A user sets the opening of a clamping hand tool by turning this screw with finger and thumb. It runs in an M8 × 1.25 thread, 19.3 mm long, in a steel collar. Measure from the collar's rear face, forward positive.

The screw's tip has to travel from 18.5 to 40.4 mm. It pushes on the hardened, round end of a link (6 mm radius, 4.76 mm thick) with up to 6 kN, and must not creep under that load. With the tip at 36 mm, the whole screw may reach no further back than -20 mm. The tool is 18 mm thick at most, and the head must stay within that. The user must also be able to wind the screw right out for cleaning.

Hands may be oily or gloved, and the air is damp. Plan for 100,000 a year.

The core must carry 6 kN and the tip must stand up to a hardened link. I use boron steel 23MnB4, cold headed, with thread and knurl rolled, then hardened and tempered to class 10.9, and nickel plated against the damp. The load gives 6,000 / 36.6 = 164 MPa in the thread. With a lead angle of about 3°, friction keeps it from creeping.

The screw is 50 mm long. Its head is 16 mm across and 6.5 mm high, which gives the fingers a good hold inside the 18 mm limit. A diamond knurl 0.4 mm deep serves oily hands.

Under the head a plain neck, 2 mm long and 7.1 mm across, is left at the size of the rolling blank. The thread starts in front of it and still allows the full travel forward.

The tip is plain with a 1 mm chamfer, which leaves a 6 mm flat for the link. Nothing in front of the head is wider than the thread, so it winds right out.

CAD program (FreeCAD, mm):

```python
"""Adjusting screw, along z from the head's rear face, which lies at -14 mm in the brief's measure when the tip is at 36 mm."""

import FreeCAD as App
import Part
from FreeCAD import Vector

P = (0, 56)  # centre of the link's round end (x, z), with the tip at 36 mm in the brief's measure
TAIL_R = 6
THREAD = 8
HEAD_D, HEAD_H, HEAD_R = 16, 6.5, 1
NECK_D, NECK_L, NECK_R = 7.1, 2, 0.4  # the rolling blank: the thread is within 6g after plating
KNURLS, KNURL_ANGLE, KNURL_DEPTH = 24, 35, 0.4
SCREW_L, POINT = P[1] - TAIL_R, 1

X, Z = Vector(1, 0, 0), Vector(0, 0, 1)


def line(*points):
    return Part.makePolygon([Vector(x, 0, z) for x, z in points])


def quarter(x, z, radius, start, mid, end):
    """Quarter arc about (x, z), through three directions from its centre."""
    centre = Vector(x, 0, z)
    points = [centre + Vector(a, 0, b).normalize() * radius for a, b in (start, mid, end)]
    return Part.Arc(*points).toShape()


r, start = THREAD / 2, HEAD_H + NECK_L
profile = Part.Wire([
    line((0, 0), (HEAD_D / 2 - HEAD_R, 0)),
    quarter(HEAD_D / 2 - HEAD_R, HEAD_R, HEAD_R, (0, -1), (1, -1), (1, 0)),
    line((HEAD_D / 2, HEAD_R), (HEAD_D / 2, HEAD_H - HEAD_R)),
    quarter(HEAD_D / 2 - HEAD_R, HEAD_H - HEAD_R, HEAD_R, (1, 0), (1, 1), (0, 1)),
    line((HEAD_D / 2 - HEAD_R, HEAD_H), (NECK_D / 2 + NECK_R, HEAD_H)),
    quarter(NECK_D / 2 + NECK_R, HEAD_H + NECK_R, NECK_R, (0, -1), (-1, -1), (-1, 0)),
    line(
        (NECK_D / 2, HEAD_H + NECK_R),
        (NECK_D / 2, start),
        (r, start + r - NECK_D / 2),
        (r, SCREW_L - POINT),
        (r - POINT, SCREW_L),
        (0, SCREW_L),
        (0, 0),
    ),
])
screw = Part.Face(profile).revolve(Vector(), Z, 360)

# diamond knurl
grooves = []
for angle in (KNURL_ANGLE, -KNURL_ANGLE):
    cutter = Part.makeBox(1, 1, 2 * HEAD_H, Vector(-0.5, -0.5, -HEAD_H))
    cutter.rotate(Vector(), Z, 45)
    cutter.rotate(Vector(), X, angle)
    cutter.translate(Vector(HEAD_D / 2 - KNURL_DEPTH + 0.5 ** 0.5, 0, HEAD_H / 2))
    for i in range(KNURLS):
        groove = cutter.copy()
        groove.rotate(Vector(), Z, i * 360 / KNURLS)
        grooves.append(groove)

result = screw.cut(grooves).removeSplitter()
Part.show(result)
```
